Before a tunnel drill starts its hole, the front of its guide beam is pressed on the rock through two points, so that the bit cannot wander; this part is one of them. It stands square on a 15 mm steel plate with a 30.5 mm hole for it, whose back is bolted flat to the beam and must stay free of anything proud. The pair presses with 15 kN, but on uneven rock one may take all of it, plus about 5 kN sideways at its tip as it slips; 80 a year.

A point that scrapes on rock has to be hard and tough at once, so it is turned from 42CrMo4 bar.

The sideways slip decides the diameter. At 200 mm length, 5 kN gives 1.0 kN m at the root, and a 45 mm body with a modulus of 8,946 mm³ sees 112 MPa. The body stays full for 135 mm and then tapers over 65 mm to a flat 8 mm wide. A sharp tip would soon chip. This one bears 15 kN at about 300 MPa and still bites.

At the back, a 30 mm spigot centres the spike in its hole, and the 45 mm shoulder passes the push to the plate's face, so the weld round the shoulder is left with the bending from a sideways slip. This steel has to be preheated for that weld. The spigot is 13 mm long in a 15 mm plate, so nothing stands proud behind. Two diameters and a cone are quick work on any lathe.

The part in CadQuery (millimetres):

```python
"""Spike."""

import cadquery as cq

THICK = 15
SPIKE_D = 45
SPIKE_L = 200
SPIKE_SEAT = 30

SPIKE = [(SPIKE_SEAT / 2, 2 - THICK), (SPIKE_SEAT / 2, 0), (SPIKE_D / 2, 0), (SPIKE_D / 2, SPIKE_L - 65), (4, SPIKE_L)]

result = (
    cq.Workplane("XZ")
    .polyline([(0, SPIKE[0][1]), *SPIKE, (0, SPIKE_L)])
    .close()
    .revolve(360, (0, 0), (0, 1))
)
```
